Fingers must not reach a stop vane that swings between two upright steel plates on a 25 mm shaft, nor the two 20 mm pins between the plates that stop it. Measured from the shaft's axis, the plates run from 76 mm behind to 30 mm ahead and from 79 mm below to 82 mm above, and their outer faces are 36 mm apart, with a gap of 25 mm between the plates. They stand on frame tubes that end 20 mm ahead of the axis. The lower pin's middle is 11 mm ahead of the axis and 61 mm below it. Both plates are slotted forward from the shaft, the outer one 48 mm wide and the inner one 34 mm. A 45 mm hub turns in the outer slot and stands 12 mm out of it. The outer plate has M6 threads 60 mm behind the shaft, 60 mm above and below it. A cover hangs 95 mm above the shaft. The guard must come off with the shaft in place, in salty air. One a year.

The gap is open at the top, the rear and the front, and the shaft stays in when the guard comes off. So I make a hood that drops on from above: a cheek over the outer plate, with flanges on those three sides. It carries no load, and 1.2 mm DC01, laser-cut, bent and powder-coated, is enough.

The flanges reach 36 mm in from the cheek, so they cover both plates and the gap between them. A 48 mm slot, open at the bottom, lets the cheek pass down over the hub.

The inner plate's slot would still be open from behind. A tab 50 mm high, folded from the front flange, laps behind that plate at shaft height and ends about 4.5 mm from the shaft. Two 7 mm holes take the M6 bolts. The top lies about 84 mm above the shaft, clear of the cover.

The guard alone leaves one way in. The plates overhang the tube by 10 mm, and between the tube and the front flange a hole of about 11 x 25 mm would stay open from below, only 10 mm from the lower pin. A finger gets in there, and a fold at the flange's foot would catch on its way down: on the plates, or, if narrow enough to pass between them, on the vane's round root, which reaches 26.5 mm ahead of the axis. So I ask the frame's designer for a steel strip 25 x 20 x 5 mm between the plates' feet, lying on the tube, flush with the plates' front edges and welded from below. Until the frame has it, the guard doesn't meet the need. It leaves a slit of only 1.2 mm behind the flange, and passes 3 mm under the pin. The tube's edge is rounded, and a strip 15 mm long would have only 0.5 mm of flat to lie on.

The part in build123d (millimetres):

```python
"""Vane guard. Drops over both plates beside the vane and closes their slots, to keep fingers off the stop pins; a strip on the frame must close the gap at the plates' front feet. The origin is on the shaft's axis, with x ahead, y up and z outward; the cheek lies on z = 0, the outer plate's outer face"""

import math
from build123d import *

PLATE, STOP_PLATE = 5, 6  # thickness of the outer and of the inner plate
RAIL = 40
RAIL_Z = 251
RAIL_TOP = RAIL_Z + RAIL / 2
GUARD_T = 1.2
SWITCH_PLATE_Y = 125
STOP_PLATE_Y, STOP_PLATE_XS, STOP_PLATE_TOP, STOP_PLATE_SLOT = 150, (-76, 30), 82, 48  # x and top from the lift shaft
STOP_LENGTH = STOP_PLATE + STOP_PLATE_Y - SWITCH_PLATE_Y + PLATE
VANE_GUARD_BOLTS, VANE_GUARD_LAP = ((-60, -60), (-60, 60)), (50, 13)
LIFT_Z = 350


def hinge_line(plane, a, b, angle, t, r):
    a, b = plane.from_local_coords(a), plane.from_local_coords(b)
    edge = Plane(origin=(a + b) / 2, x_dir=(a - b).normalized(), z_dir=plane.z_dir)
    return edge, t + r if angle > 0 else -r, (a - b).length


def bent(plane, a, b, angle, t, r=None):
    """The plane of a flange bent up from the edge a-b of a sheet that lies to its left: x along the bend from its middle, y away from it."""
    edge, high, _ = hinge_line(plane, a, b, angle, t, r or t)
    return Plane(edge.location * Pos(0, 0, high) * Rot(angle, 0, 0) * Pos(0, 0, -high))


def fold(plane, a, b, angle, t, r=None):
    """Adds that bend, and gives the flange's plane."""
    edge, high, length = hinge_line(plane, a, b, angle, t, r or t)
    section = Face(Wire.make_polygon([edge.from_local_coords((x * length / 2, 0, z)) for x, z in ((-1, 0), (1, 0), (1, t), (-1, t))]))
    add(Solid.revolve(section, abs(angle), Axis(edge.origin + edge.z_dir * high, edge.x_dir * math.copysign(1, angle))))
    return bent(plane, a, b, angle, t, r)


def flange(plane, a, b, angle, t, length, r=None):
    """Adds a bend and a plain flange of this flat length, and gives its plane."""
    side = fold(plane, a, b, angle, t, r)
    with Locations(side):
        Box(math.dist(a, b), length, t, align=(Align.CENTER, Align.MIN, Align.MIN))
    return side


def far_edge(width, length):
    """The free edge of a flange, to bend again."""
    return (width / 2, length), (-width / 2, length)


def middle(pair):
    return (pair[0] + pair[1]) / 2


t, (rear, front), top, foot = GUARD_T, STOP_PLATE_XS, STOP_PLATE_TOP, RAIL_TOP + 1 - LIFT_Z
deep, (lap_high, lap) = STOP_LENGTH - t, VANE_GUARD_LAP
with BuildPart() as guard:
    with BuildSketch():
        Polygon((rear, foot), (front, foot), (front, top), (rear, top), align=None)
        SlotCenterPoint((0, foot), (0, 0), STOP_PLATE_SLOT, mode=Mode.SUBTRACT)
        with Locations(*VANE_GUARD_BOLTS):
            Circle(3.5, mode=Mode.SUBTRACT)
    extrude(amount=t)
    flange(Plane.XY, (front, top), (rear, top), -90, t, deep)
    flange(Plane.XY, (rear, top), (rear, foot), -90, t, deep)
    wall = flange(Plane.XY, (front, foot), (front, top), -90, t, deep)
    flange(wall, *[(middle((foot, top)) + x, y) for x, y in far_edge(lap_high, deep)], -90, t, lap)

result = guard.part
```
